The gears of a toy hexacopter's rotors run in openings in the body's underside, where grass and fingers could reach them. One cover is needed for each, 300,000 a year. Datum: rotor axis, z = 0 on the underside, z up, +x outboard.

- Opening: 23.4 mm round the rotor axis, joined to 11.6 mm round the motor axis at x = -12.6.
- The 22.2 mm gear comes down to z = 0.3, and the 1 mm motor shaft to -1.2.
- Two 1.7 x 6 mm screws at (-12.6, ±9.3) pass up through the cover and the body into the drive.
- The body has 1.6 mm holes at (-8.3, ±10.3).
- A guard's screw well, 4.3 mm across at (14.6, 0), must stay free.
- The 3 mm rotor shaft ends at z = 0.5. With its propeller off it may drop by 0.3 mm at most, or the cross holes no longer meet.
- No 6 mm rod may get in.

The cover carries almost nothing, so it is a light PP moulding, 0.8 mm thick.

Its middle is dished by 0.8 mm, with an inside radius of 11.7 mm. That leaves 1.1 mm under the gear at its lowest. The motor's shaft reaches further down than the dish's floor, so a 2 mm hole lets its tip in, still 0.4 mm inside the outer face.

A boss in the centre rises to z = 0.2. The running shaft never touches it, but the shaft stands on it when the propeller is off. The boss is cored from below to keep the wall even.

Six vents of 5 mm refuse the 6 mm rod. Two 1.5 mm pegs locate the cover in the body's holes, and the drive's own screws hold it, so it needs none of its own. The rim is notched round the guard's screw well.

The model, in CadQuery:

```python
"""Gear cover, drawn with the underside at z = -8: add 8 for the brief's heights."""

import math
import cadquery as cq

RIB_DRAFT = 0.7
LEAD_IN = 0.3
POD_BOTTOM = -8
WELL_BORE = 4.1
CLEAR = 2.0
MODULE = 0.4
PINION_TEETH = 9
GEAR_TEETH = 54
MOTOR_X = -MODULE * (PINION_TEETH + GEAR_TEETH) / 2
GEAR_Z = -7.5
END_FLOAT = 0.2
SIDE_SCREWS = [(MOTOR_X, 9.3), (MOTOR_X, -9.3)]
TIP_SCREW = (14.6, 0)
COVER_T, COVER_R, COVER_DISH, COVER_NOSE_R, COVER_VENTS, COVER_VENT_D, COVER_VENT_R = 0.8, 12.6, 0.8, 3.8, 6, 5, 7.4
COVER_PEGS, COVER_PEG_D, COVER_PEG_H = [(-8.3, 10.3), (-8.3, -10.3)], 1.5, 1.4
REST_D, REST_TOP = 4, GEAR_Z - END_FLOAT - 0.1  # the shaft stands on this while its propeller is off, so that the cross holes meet


def level(z):
    return cq.Workplane("XY", origin=(0, 0, z))


def post(d, z0, z1, draft=RIB_DRAFT):
    """A round post or pin, d across at z0, that narrows toward z1."""
    height = abs(z1 - z0)
    top_r = d / 2 - height * math.tan(math.radians(draft))
    return cq.Workplane(obj=cq.Solid.makeCone(d / 2, top_r, height, cq.Vector(0, 0, z0), cq.Vector(0, 0, z1 - z0)))


def dish(z, inset):
    nose = level(z).center(MOTOR_X, 0).circle(COVER_NOSE_R - inset).extrude(-COVER_DISH)
    return level(z).circle(COVER_R - inset).extrude(-COVER_DISH).union(nose)


cover = (
    level(POD_BOTTOM)
    .polyline([SIDE_SCREWS[0], (MOTOR_X - 4, 2), (MOTOR_X - 4, -2), SIDE_SCREWS[1], (0, -10.1), (0, 10.1)])
    .close()
    .offset2D(2.4)
    .extrude(-COVER_T)
    .union(level(POD_BOTTOM).circle(COVER_R).extrude(-COVER_T))
    .union(dish(POD_BOTTOM - COVER_T, 0))  # clears the gears; the motor's shaft dips into a hole in its floor
    .cut(dish(POD_BOTTOM, COVER_T + 0.1))
)

depth = COVER_T + COVER_DISH
tip_hole = level(POD_BOTTOM).pushPoints([TIP_SCREW]).circle(WELL_BORE / 2 + 0.2).extrude(-depth)
vents = (
    level(POD_BOTTOM)
    .polarArray(COVER_VENT_R, 180 / COVER_VENTS, 360, COVER_VENTS)
    .circle(COVER_VENT_D / 2)
    .extrude(-depth)
)
screw_holes = level(POD_BOTTOM).pushPoints([*SIDE_SCREWS, (MOTOR_X, 0)]).circle(CLEAR / 2).extrude(-depth)
cover = cover.cut(tip_hole).cut(vents).cut(screw_holes)

cover = cover.union(post(REST_D, POD_BOTTOM - COVER_DISH, REST_TOP, 5))
cover = cover.cut(post(REST_D - 2 * COVER_T, POD_BOTTOM - COVER_DISH - COVER_T, REST_TOP - COVER_T, 5))

for x, y in COVER_PEGS:
    cover = cover.union(post(COVER_PEG_D, POD_BOTTOM, POD_BOTTOM + COVER_PEG_H).translate((x, y, 0)))
cover = cover.edges(">Z").chamfer(LEAD_IN)

result = cover
```
